- One of two lengthwise beams that stiffen the 3 mm steel floor plate of a self-driving cart for 100 kg.
- Datum: the centre of a 20 x 40 mm roof post that stands on the beam, its long side lengthwise.
- Supports: a suspension pivot 13 mm ahead, a rear castor 367 mm behind. The castor's bridge meets the outer face from 321 to 413 mm behind.
- Cross members, 20 wide and 40 high, meet the inner face 16 and 85 mm behind.
- A sensor opening in the floor, beside the beam, is centred 166 mm ahead.
- Inboard lies a battery bay, whose 30 mm high felt strip sticks to the beam. An opening for the wheel begins 24 mm outboard of the inner face.
- Load: 500 N midway between the supports.
- Indoors, with wet floors at times. 600 a year.

The beam has 24 mm of width and needs its stiffness in height, so I take S235 box tube of 20 x 40 x 1.5, standing on edge. That matches the cross members' height and leaves a 36 mm flat for the felt strip.

Bending: 500 N x 380 mm / 4 = 47.5 N m. With a section modulus of about 1,680 mm³ that is 28 MPa, far below yield, so a thicker wall would only add mass.

The length is 583 mm. It runs 170 mm ahead of the post, past the middle of the sensor opening, and 413 mm behind, level with the end of the castor's bridge.

The tube is sawn square and has no holes. Post, cross members and bridge are welded to its outside, and the open ends let the air out during welding. It is powder coated with the finished frame.

The model, in CadQuery:

```python
"""Sill, drawn on end: z runs rearward from its front end, which lies 170 mm ahead of the post's centre; y is its height.

CASTOR_Y is measured rearward from the drive axle, which lies 112 mm behind the post's centre.
"""

import cadquery as cq

TUBE_W, TUBE_H, TUBE_T, TUBE_R = 20, 40, 1.5, 2
CASTOR_Y = (-236, 255)
SEAT_W = 92
SILL_Y = (CASTOR_Y[0] - SEAT_W / 2, CASTOR_Y[1] + SEAT_W / 2)
length = SILL_Y[1] - SILL_Y[0]

bore = (
    cq.Workplane("XY")
    .rect(TUBE_W - 2 * TUBE_T, TUBE_H - 2 * TUBE_T)
    .extrude(length)
    .edges("|Z")
    .fillet(TUBE_R - TUBE_T)
)

result = (
    cq.Workplane("XY")
    .rect(TUBE_W, TUBE_H)
    .extrude(length)
    .edges("|Z")
    .fillet(TUBE_R)
    .cut(bore)
)
```
